Please design the carrier for a robot's two computers. It is pulled out to the rear for repair, with both of them on it.

Datum: midway between the two lower fixing points.
- Rails in front of it have M4 threads 133 mm to each side, at heights 0 and 182 mm. The welded frame may bring them up to 2 mm nearer or further apart on each side. Between the lower and upper threads, from 9 to 173 mm up, the rails are cut back to 144 mm from the middle, which leaves room for screw heads.
- Cables on both sides leave 287 mm of width.
- A screen's flange hangs 193 mm up, and the carrier must pass under it.
- Computer A: 125 wide, 150 high, 52 deep, 1.25 kg, M4 threads on a 100 mm square.
- Computer B: 154 wide, 110 high, 28 deep, 0.45 kg, M4 threads on a 75 mm square.
- Both have their plugs at the lower end.

They give off 28 W. The robot crosses floor strips. 600 a year.

Side by side the computers take 279 mm, and the cables leave 287 mm, so the plate is 282 mm wide. It reaches from 10 mm below the lower threads to 190 mm above them, which passes under the screen's flange with 3 mm to spare.

It can stay flat: 1.7 kg held at four corners doesn't need folded edges. I cut it by laser from 2 mm aluminium, which also spreads some of the heat, and round the corners to 3 mm.

The four fixing holes are slots, 8 mm across and 5 mm high, which gives an M4 screw 2 mm each way for the frame's scatter. The computers' holes are 4.5 mm. Both patterns sit so that the cases end at the same height, 174 mm up. That leaves the upper fixing screws free for a key from the rear, and the space below for plugs.

The model, in build123d:

```python
"""Computer tray. The origin lies on the floor between the robot's drive wheels, with z up and y to the rear; the brief's datum is at (0, -40, 355), on the plate's front face."""

from math import cos, radians, sin, tan
from build123d import *

WALL = 3
SLOT_TOP = 247
SHEET = 2
SHELF_Z = SLOT_TOP + WALL
SHELF_T = 3
FASCIA_SLOT = (8, 5)
TRAY_Y = -40
TRAY_HALF = 141
COMPUTER_TRAY_Z = (345, 545)
TRAY_FIX_X = 133
TRAY_FIX_Z = (355, 537, 578, 760)
UNITS = {
    "Navigation computer": ((125, 150, 52), (100, 100), 8, (78, 454)),  # VESA 100
    "Interface computer": ((154, 110, 28), (75, 75), 12, (-64, 474)),  # VESA 75
    "USB hub": ((110, 45, 22), (90, 28), 8, (-5, 608)),
    "Amplifier": ((100, 70, 26), (80, 52), 6, (-13, 712)),
    "Ethernet splitter": ((66, 45, 22), (48, 28), 4, (-96, 608)),
    "Ultrasonic board": ((100, 44, 16), (80, 28), 8, (90, 699)),
    "Light controller": ((76, 44, 16), (56, 28), 5, (91, 608)),
    "Converter": ((74, 74, 32), (56, 56), 2, (-103, 712)),
    "Motor driver": ((150, 97, 31), (130, 70), 6, (0, 97)),
    "Inertial unit": ((44, 36, 14), (30, 22), 1, (0, 182)),
}
CLEAR = {3: 3.4, 4: 4.5, 5: 5.5, 6: 6.6, 8: 9}  # clearance holes


def leaning(origin, degrees_back, out):
    """The plane of a face that looks along y (out is 1 or -1) and leans back; its own y runs up the face."""
    return Plane(origin, (-out, 0, 0), (0, out * cos(radians(degrees_back)), sin(radians(degrees_back))))


SIDES = (1, -1)


def outline(corners, plane=Plane.XY):
    """A face through corners (u, v) or (u, v, radius); a list among them is a spline."""
    ends = [(Vector(*c[0]), Vector(*c[-1])) if isinstance(c, list) else (Vector(*c[:2]),) * 2 for c in corners]
    runs = []
    for i, c in enumerate(corners):
        if isinstance(c, list):
            runs.append((*ends[i], Edge.make_spline([Vector(*p) for p in c])))
        elif len(c) > 2 and c[2]:
            p = ends[i][0]
            a, b = (ends[i - 1][1] - p).normalized(), (ends[(i + 1) % len(ends)][0] - p).normalized()
            half = radians(a.get_angle(b)) / 2
            start, end = p + a * (c[2] / tan(half)), p + b * (c[2] / tan(half))
            runs.append((start, end, Edge.make_three_point_arc(start, p + (a + b).normalized() * (c[2] / sin(half) - c[2]), end)))
        else:
            runs.append((*ends[i], None))
    edges = []
    for (_, end, edge), (start, _, _) in zip(runs, runs[1:] + runs[:1]):
        edges += [edge] * bool(edge) + ([Edge.make_line(end, start)] if (end - start).length > 1e-4 else [])
    face = Face(Wire(edges))
    return plane * (face if face.normal_at().Z > 0 else -face)


def both(half):
    """Corners with their mirror images about u = 0."""
    flip = lambda c: [flip(p) for p in c[::-1]] if isinstance(c, list) else (-c[0], *c[1:])
    return half + [flip(c) for c in half[::-1]]


def oblong(width, height, radius, plane=Plane.XY):
    return outline(both([(width / 2, -height / 2, radius), (width / 2, height / 2, radius)]), plane)


def pairs(*points):
    return [(side * x, *rest) for x, *rest in points for side in SIDES]


def grid(pitch, centre=(0, 0)):
    return [(centre[0] + i * pitch[0] / 2, centre[1] + j * pitch[1] / 2) for j in SIDES for i in SIDES]


def above(points, z):
    return [Pos(x, y, z) for x, y in points]


def below(points, z):
    return [Location((x, y, z), (180, 0, 0)) for x, y in points]


def within(frames, places):
    return [frame * place for frame in frames for place in places]


TRAY = leaning((0, TRAY_Y + SHEET, 0), 0, 1)
COMPUTER_TRAY_SCREWS, TRAY_SCREWS = (within([TRAY.location], above(pairs(*((TRAY_FIX_X, z) for z in heights)), 0)) for heights in (TRAY_FIX_Z[:2], TRAY_FIX_Z[2:]))
UNDER_SHELF = {"Motor driver": 0, "Inertial unit": 90}
UNIT_AT = {name: Location((*at, SHELF_Z), (0, 180, UNDER_SHELF[name])) if name in UNDER_SHELF else TRAY.location * Pos(*at) for name, (*_, at) in UNITS.items()}
COMPUTERS = [name for name in UNITS if "computer" in name]
ON_TRAY = [name for name in UNITS if name not in (*COMPUTERS, *UNDER_SHELF)]
COMPUTER_SCREWS, TRAY_UNIT_SCREWS, SHELF_UNIT_SCREWS = ([p for name in names for p in within([UNIT_AT[name]], below(grid(UNITS[name][1]), -t))]
                                                        for names, t in ((COMPUTERS, SHEET), (ON_TRAY, SHEET), (UNDER_SHELF, SHELF_T)))


def drill(places, d, depth=8):
    with Locations(*places):
        Hole(d / 2, depth)


def slots(places, width, length):
    """Round-ended slots through sheet."""
    extrude([oblong(width, length, min(width, length) / 2, Plane(place)) for place in places], 2 * SHEET, both=True, mode=Mode.SUBTRACT)


def tray_plate(low, high, screws, unit_screws):
    """The plate with its holes; its slots take up the scatter of the welded frame."""
    extrude(outline(both([(TRAY_HALF, low, 3), (TRAY_HALF, high, 3)]), TRAY), -SHEET)
    slots(screws, *FASCIA_SLOT)
    drill(unit_screws, CLEAR[4], 4)


with BuildPart() as tray:
    tray_plate(*COMPUTER_TRAY_Z, COMPUTER_TRAY_SCREWS, COMPUTER_SCREWS)

result = tray.part
```
